A small wire cutter stands low over a table on a single upright stem. This base holds the stem and bolts to the table. Datum: the stem's axis, at table height.
- The stem is 19.9 mm in diameter. It has a groove 6 mm wide and 0.4 mm deep, centred 5.5 mm above its lower end.
- The stem's end may stand at most 5 mm above the table.
- An M6 × 8 set screw bears in the groove. A key must reach it with the base bolted down.
- Table bolts are M5, in two rows 16 mm apart, and the base must slide at least 50 mm along them.
- The stem turns all round when loosened. Locked, it holds a 40 N knock 103 mm from its axis.
- Indoor use, with oil and plastic dust; 1,500 a year.

The stem has to stand close to the table, so it sits in a blind 20 mm socket 11 mm deep in a 13 mm plate. The 2 mm floor carries it and keeps it off the table.

The set screw lies 7.5 mm above the table, level with the groove. In plan it comes in at 35° to the length of the base and leaves through the long side, about 1 mm clear of the nearest bolt slot, where a key reaches it. It has 7.5 mm of thread, and a wider 6.5 mm hole outside that. The knock asks for 40 × 0.103 = 4.1 N m; I expect about 10 N m from the screw, to be tested.

Two slots, 5.5 mm wide and 63 mm long, lie 16 mm apart and give 57.5 mm of slide. They set the length: 89 mm from the stem to the far end. The near end is rounded about the stem.

The base is milled from 6061-T6, tumbled and anodised.

CAD program (CadQuery, mm):

```python
"""Low base. Origin under the stem's axis."""

import math
import cadquery as cq

LEAD = 0.5  # lead-in chamfers
SOCKET_DEPTH = 11  # of the low base
BAR = 25
ROD = 20
SLOT_W, SLOT_PITCH, SLOT_L, SLOT_MARGIN, CORNER_R = 5.5, 16, 63, 5, 3  # for M5 bolts
LOW_BASE_L, LOW_BASE_T = 89, 13  # stem to far end
STEM_SCREW = 6
LOCK_ANGLE = 35
LOCK_Z = 7.5
LOCK_SPOT_D = 6.5
LOCK_SPOT_X = 17.5


def sin(angle):
    return math.sin(math.radians(angle))


def cos(angle):
    return math.cos(math.radians(angle))


def bolt_slots(length):
    x = length - SLOT_MARGIN - SLOT_L / 2
    return (
        cq.Workplane("XY")
        .pushPoints([(x, SLOT_PITCH / 2), (x, -SLOT_PITCH / 2)])
        .slot2D(SLOT_L, SLOT_W)
    )


def low_base_plan():
    return (
        cq.Workplane("XY")
        .moveTo(0, -BAR / 2)
        .lineTo(LOW_BASE_L - CORNER_R, -BAR / 2)
        .tangentArcPoint((CORNER_R, CORNER_R))
        .lineTo(LOW_BASE_L, BAR / 2 - CORNER_R)
        .tangentArcPoint((-CORNER_R, CORNER_R))
        .lineTo(0, BAR / 2)
        .threePointArc((-BAR / 2, 0), (0, -BAR / 2))
        .close()
    )


def lock_axis(distance):
    """Square to the stem's set screw, so far out from the stem's axis."""
    out = cq.Vector(cos(LOCK_ANGLE), sin(LOCK_ANGLE), 0)
    return cq.Plane(cq.Vector(0, 0, LOCK_Z) + out * distance, xDir=(0, 0, 1), normal=out)


base = (
    low_base_plan()
    .extrude(LOW_BASE_T)
    .faces(">Z")
    .workplane(origin=(0, 0, LOW_BASE_T))
    .hole(ROD, SOCKET_DEPTH)
    .faces(">Z")
    .edges()
    .chamfer(LEAD)
    .cut(bolt_slots(LOW_BASE_L).extrude(LOW_BASE_T))
)

lock = cq.Workplane(lock_axis(LOCK_SPOT_X))
base = base.cut(lock.circle(STEM_SCREW / 2).extrude(-LOCK_SPOT_X))
base = base.cut(lock.circle(LOCK_SPOT_D / 2).extrude(BAR))

result = base
```
